Two oil hoses stand up beside the turret of a demolition robot and need something in front of them that turns aside falling rubble. The guard starts from the outer face of an 8 mm steel valve shelf, 94 mm to the right of the slewing axis, at a point 5 mm behind the axis and 454 mm above the floor. The hoses rise from 173 mm to the right and 100 mm behind. A valve cover reaches 175 mm to the right and 112 mm behind, from 596 to 748 mm high. As the turret slews, the guard passes a fixed hood that stands 234 mm from the axis at a height of 470 mm, 256 mm at 565 mm and 329 mm at 700 mm. Allow for 1 kN pressing down anywhere on it. One per robot, 150 a year.

Rubble has to be deflected, not kept out, so a single bent bar will do, and it leaves the hoses open to a spanner. Welded by its foot to the shelf, it turns with the hoses.

The foot runs 99 mm outward, then a bend of 22 mm centreline radius turns the bar up and back past the hoses, at about 49 degrees to the level. At the bend it reaches 226 mm from the axis, 8 mm short of the hood. The slanting part is 315 mm long and ends near 710 mm, behind the valve cover, where the hood has curved away. The bend is 96 degrees instead of 90, so the top leans in.

At the top, 1 kN acts 88 mm outward of the weld and 222 mm behind it, so it bends the foot with 88 N m and twists it with 222 N m. A 20 mm round bar sees 269 MPa from both together. A 16 mm bar would see 525 MPa, above the 355 MPa yield of S355. Bent cold, the bar could crack: at a 22 mm radius its outside stretches by 10/22, or 45%, and S355 is only sure to stand 22%. So it is bent at about 900 °C round a plain 24 mm pin and cools in still air, with no tool made for it.

The part in CadQuery (millimetres):

```python
"""Hose guard. Turns with the turret, and keeps falling rubble off the feed hoses.
The origin is the foot's welded end; x runs outward from the shelf, and z up and back at 49 degrees to the level."""

import math

import cadquery as cq

HOSE_GUARD_FOOT = 99
HOSE_GUARD_TURN = 96
HOSE_GUARD_L = 315
FENDER_D = 20
FENDER_BEND = 22
first = HOSE_GUARD_FOOT
turn = HOSE_GUARD_TURN
second = HOSE_GUARD_L

knee = (
    first + FENDER_BEND * math.sin(math.radians(turn)),
    FENDER_BEND * (1 - math.cos(math.radians(turn))),
)
path = (
    cq.Workplane("XZ")
    .lineTo(first, 0)
    .tangentArcPoint(knee, relative=False)
    .polarLine(second, turn)
)
piece = cq.Workplane("YZ").circle(FENDER_D / 2).sweep(path)

result = piece
```
